This part ties the two side frames of a press brake together high up behind the ram and carries both hydraulic power units. The frames' inner faces are 2,600 mm apart, and it is welded between them.

Take the middle of the span as datum. The power units sit astride the part at 800 mm left and right. Each weighs about 130 kg with oil and hangs by two M10 screws in front and two behind, 340 apart. Their legs stand 303 mm apart, with a 3 mm shim at each front screw, and the tank floors are 1,876 mm above the ground. Two braking resistors go on the back at 240 mm left and right, each on four M6 screws, 420 by 80 apart. Sixty a year.

A closed section suits this job, since it resists both bending and the frames' tendency to lean or twist against each other. I take S355 hollow section, 300 deep by 200 high with a 10 mm wall, sawn to 2,600 mm. The 300 mm depth fits between the power units' legs, so they hang on it without brackets.

The weight hardly troubles it. With I = 6.1e7 mm⁴, two loads of 1,300 N about 500 mm from the frames bend it roughly 0.04 mm.

The wall is set by the threads. At 10 mm it gives an M10 screw one diameter of engagement, so all sixteen holes are tapped straight through and no nuts are needed inside a tube that will be closed by welding. The M10 holes lie 45 mm below the top face, on the flat well below the R20 corners. The top lies at 1,870, 6 mm under the tank floors.

CAD program (FreeCAD, mm):

```python
"""Crossmember. x = 0 is the middle of the span; y runs back from the press's bend line and z up from the floor."""

import FreeCAD as App
import Part
from FreeCAD import Vector

Y = Vector(0, 1, 0)


def about(size, middle=0):
    return middle - size / 2, middle + size / 2


def row(count, pitch):
    """Evenly spaced positions, centred on zero."""
    return [(k - (count - 1) / 2) * pitch for k in range(count)]


FRAME_X = 1325
FRAME_T = 50
INSIDE = 2 * FRAME_X - FRAME_T
CROSS_Y, CROSS_Z, CROSS_WALL = (330, 630), (1670, 1870), 10
TANK_X = 800
TANK_BOLT_D = 10
RESISTOR_SIZE, RESISTOR_FOOT = (400, 95, 120), (20, 2)  # a foot's length and thickness
RESISTOR_BOLT_D = 6


def rounds(spots, way, d, length):
    """A cylinder from each spot, along way."""
    return [Part.makeCylinder(d / 2, length, p, way) for p in spots]


def rounded_bar(span, y, z, radius):
    """A solid bar along x with its four long edges rounded."""
    length = span[1] - span[0]
    bar = Part.makeBox(length, y[1] - y[0], z[1] - z[0], Vector(span[0], y[0], z[0]))
    return bar.makeFillet(radius, [e for e in bar.Edges if abs(e.BoundBox.XLength - length) < 0.01])


def box_tube(span, y, z, wall, radius):
    outer = rounded_bar(span, y, z, radius)
    inner = rounded_bar(span, (y[0] + wall, y[1] - wall), (z[0] + wall, z[1] - wall), radius - wall)
    return outer.cut(inner)


tube = box_tube(about(INSIDE), CROSS_Y, CROSS_Z, CROSS_WALL, 2 * CROSS_WALL)

holes = []
for way, y in zip((-1, 1), CROSS_Y):
    spots = [Vector(tank + x, y, CROSS_Z[1] - 45) for tank in row(2, 2 * TANK_X) for x in row(2, 340)]
    holes += rounds(spots, Y * -way, TANK_BOLT_D, CROSS_WALL)

spots = [Vector(resistor + x, CROSS_Y[1], sum(CROSS_Z) / 2 + z)
         for resistor in row(2, 480)
         for x in row(2, RESISTOR_SIZE[0] + RESISTOR_FOOT[0])
         for z in row(2, 80)]
holes += rounds(spots, Y * -1, RESISTOR_BOLT_D, CROSS_WALL)

result = tube.cut(holes)
Part.show(result)
```
